- Job: close the rear of a servo motor over its encoder and carry the signal socket.
- Datum: joint face of the rear shield and the shaft axis, distances rearward, angles seen from behind.
- Shield: 75 mm spigot, 7 mm long, with an O-ring; four M4 × 12 screws on a 91 mm circle at -34, 56, 146 and 236°, with 7.2 mm of thread in the shield.
- Encoder: 48 mm across, ending at 28 mm, its turning hub at 34.5 mm and the shaft's end at 35.5 mm. Its plug and 15 fine wires need about 10 mm more. Tether wings reach 33 mm from the axis.
- Socket: faces up, seat 54.5 mm above the axis, centred at 22 mm; 38 mm square flange on a 1 mm rubber gasket squeezed to 0.8 mm, four M3 × 10 screws on a 30 mm square, solder cups 6.5 mm below the flange.
- The shield runs near 100 °C; the encoder may reach 105 °C. IP65.
- Quantity: 10,000 a year.

This is a cup with a tower on its side, needed in thousands and sealed, so I die-cast it in A380. Fins and tower run along the shaft and draw with the main die; a slide cores the tower from above.

The cup is 51 mm long with a 3 mm roof, so 12.5 mm stays free behind the shaft for plug and wires. Its side wall is about 3 mm. The mouth is bored to 75 mm for 7.5 mm, because the O-ring needs a machined surface. Feet 6 mm thick leave 6 mm of each M4 screw in the shield.

The socket's pad is 40 mm wide on a 33 mm neck, and the passage inside the neck is about 27 mm wide for the wires. M3 threads 7 mm deep take the socket's screws. Fins 1.4 mm thick at the rear and 2.5 mm at the joint face add cooling surface and leave a gap at every cover screw for the driver. How much they cool the encoder is to be tested.

CAD program (CadQuery, mm):

```python
"""Encoder cover."""

import math
import cadquery as cq

PITCH = {3: 0.5, 4: 0.7, 5: 0.8, 6: 1}
TAP_DRILL = {3: 2.5, 4: 3.3, 5: 4.2, 6: 5}
CLEAR = {3: 3.4, 4: 4.5, 5: 5.5}
DRILL_PAST = 3  # pitches of drilled hole under a blind thread
STOCK, DRAFT, CORE_DRAFT = 0.5, 1, 2  # machining stock, outside and inside draft
LEAD_IN = 0.5
REGISTER_L = 7.5
COVER_REGISTER = 75
COVER_L, COVER_D, COVER_EDGE = 51, 78.5, 2
COVER_WALL = 3
FIN_L, FIN_SPAN, FIN_T, FINS = 42, 81, 1.4, (-13, 13, 19.5, 26)
FOOT_T = 6
FOOT_W = 10
COVER_CIRCLE = 91
COVER_ANGLE = -34
COVER_M = 4
TOWER_AT, TOWER_TOP, TOWER_THREAD = 22, 54.5, 7
TOWER_PAD, TOWER_NECK = 10, 33  # the socket's pad overhangs a narrower neck
TOWER_ROOM = 28
BLOCK = 40
BLOCK_CORNER = 3
BLOCK_ROOM = 34
ROOM_CORNER = 1.8
BOSS_R = 4
SOCKET_PITCH = 30
SOCKET_M = 3


def tan(degrees):
    return math.tan(math.radians(degrees))


def polar(radius, degrees):
    return radius * math.cos(math.radians(degrees)), radius * math.sin(math.radians(degrees))


def circle_of(radius, count, first=0):
    return [polar(radius, first + 360 * k / count) for k in range(count)]


def square_of(pitch, x=0, y=0):
    return [(x + a * pitch / 2, y + b * pitch / 2) for a, b in ((1, 1), (-1, 1), (-1, -1), (1, -1))]


COVER_HOLES = circle_of(COVER_CIRCLE / 2, 4, COVER_ANGLE)
SOCKET_HOLES = square_of(SOCKET_PITCH)
SIDES, TOP = (0, 90, 180, 270), 90


def to_axis(contour):
    """The section between a contour and the axis."""
    return cq.Workplane("XZ").polyline([(0, contour[0][1]), *contour, (0, contour[-1][1])]).close()


def tapped_hole(size, depth):
    """A blind thread from z = 0 downward, with the drilled hole under it."""
    r, floor = TAP_DRILL[size] / 2, -depth - DRILL_PAST * PITCH[size]
    return (
        cq.Workplane("XZ")
        .polyline([(0, 0), (size / 2, 0), (size / 2, -depth), (r, -depth), (r, floor), (0, floor - r * tan(20))])
        .close()
        .revolve(360, (0, 0, 0), (0, 1, 0))
    )


def terminal_room(depth=0):
    """The room under a socket, between the four screw bosses, at a depth along its drafted core."""
    inset = depth * tan(CORE_DRAFT)
    side = BLOCK_ROOM / 2 - inset
    boss, corner = BOSS_R + inset, ROOM_CORNER - inset
    middle = SOCKET_PITCH / 2  # screw axis, centre of the boss
    arm = middle - boss
    room = cq.Workplane(TOWER).workplane(offset=2 - depth).moveTo(side, corner - arm)
    for c, s in ((1, 0), (0, 1), (-1, 0), (0, -1)):

        def at(x, y):
            return x * c - y * s, x * s + y * c

        room = (
            room.lineTo(*at(side, arm - corner))
            .radiusArc(at(side - corner, arm), -corner)
            .lineTo(*at(middle, arm))
            .radiusArc(at(arm, middle), boss)
            .lineTo(*at(arm, side - corner))
            .radiusArc(at(arm - corner, side), -corner)
        )
    return room.close().val()


COVER_MOUTH = COVER_REGISTER / 2 - STOCK
COVER_BORE = [(COVER_REGISTER / 2 + LEAD_IN, 0), (COVER_REGISTER / 2, 1.4), (COVER_REGISTER / 2, REGISTER_L),
              (COVER_MOUTH - STOCK, REGISTER_L + 1)]
TOWER = cq.Plane(origin=(0, TOWER_TOP, TOWER_AT), xDir=(0, 0, -1), normal=(0, 1, 0))


def cover_room():
    """The cup's inside as cast."""
    roof = COVER_L - COVER_WALL
    return (
        to_axis([(COVER_MOUTH, -STOCK), (COVER_MOUTH - roof * tan(1.4 * DRAFT), roof)])
        .revolve(360, (0, 0, 0), (0, 1, 0))
        .faces(">Z").edges().fillet(COVER_EDGE)
    )


def tower_room():
    """The shaft from the encoder socket down into the cup."""
    room = cq.Solid.makeLoft([terminal_room(depth) for depth in (0, TOWER_TOP / 2)], True)
    shaft = (
        cq.Workplane("XZ", origin=(0, TOWER_TOP + 2, TOWER_AT))
        .rect(TOWER_ROOM, 2 * BLOCK)
        .extrude(TOWER_TOP / 2, taper=CORE_DRAFT)
    )
    return cq.Workplane(obj=room).intersect(shaft)


def tower_section(z, grow):
    """The encoder socket's pad on its neck, seen along the shaft."""
    pad, neck, under = BLOCK / 2 + grow, TOWER_NECK / 2 + grow, TOWER_TOP - TOWER_PAD - grow
    side = [(neck, 0), (neck, under - (pad - neck)), (pad, under), (pad, TOWER_TOP + STOCK / 2 + grow)]
    points = side + [(-x, y) for x, y in side[::-1]]
    return cq.Wire.makePolygon([cq.Vector(x, y, z) for x, y in points], close=True)


def cast_encoder_cover():
    lean = (FIN_L + STOCK) * tan(0.75 * DRAFT)
    cover = (
        to_axis([(COVER_D / 2 + COVER_L * tan(DRAFT), -STOCK), (COVER_D / 2, COVER_L)])
        .revolve(360, (0, 0, 0), (0, 1, 0))
        .faces(">Z").edges().fillet(COVER_EDGE)
    )
    feet = (
        cq.Workplane("XY", origin=(0, 0, -STOCK))
        .polarArray((COVER_CIRCLE - FOOT_W) / 2, COVER_ANGLE, 360, 4)
        .slot2D(2 * FOOT_W, FOOT_W)
        .extrude(FOOT_T + STOCK, taper=CORE_DRAFT)
    )
    cover = cover.union(feet)
    # fins stand out from the cup on all four sides and leave a gap at each screw; the tower takes the place of the inner ones on top
    fin = (
        cq.Workplane("XY", origin=(0, 0, -STOCK))
        .rect(FIN_SPAN / 4 + 2 * lean, FIN_T + 2 * lean)
        .workplane(offset=FIN_L + STOCK)
        .rect(FIN_SPAN / 4, FIN_T)
        .loft(ruled=True)
    )
    for side in SIDES:
        for y in FINS:
            if side != TOP or y > BLOCK / 2:
                cover = cover.union(fin.translate((3 * FIN_SPAN / 8, y, 0)).rotate((0, 0, 0), (0, 0, 1), side))
    tower = cq.Solid.makeLoft([tower_section(TOWER_AT - BLOCK / 2, lean), tower_section(FIN_L, 0)], True)
    tower = (
        cq.Workplane(obj=tower)
        .faces(">Z").edges().filter(lambda e: abs(e.Center().x) > 1)
        .fillet(BLOCK_CORNER)
    )
    return cover.union(tower).cut(cover_room()).cut(tower_room())


machined = cq.Workplane("XY").box(2 * TOWER_TOP, 2 * TOWER_TOP, TOWER_TOP, centered=(True, True, False))
cover = cast_encoder_cover().intersect(machined)
cover = cover.cut(to_axis(COVER_BORE).revolve(360, (0, 0, 0), (0, 1, 0)))
cover = cover.cut(cq.Workplane("XY").pushPoints(COVER_HOLES).circle(CLEAR[COVER_M] / 2).extrude(COVER_L))
thread = tapped_hole(SOCKET_M, TOWER_THREAD).val()
for x, y in SOCKET_HOLES:
    cover = cover.cut(cq.Workplane(obj=thread.moved(TOWER.location * cq.Location(cq.Vector(x, y, 0)))))

result = cover
```
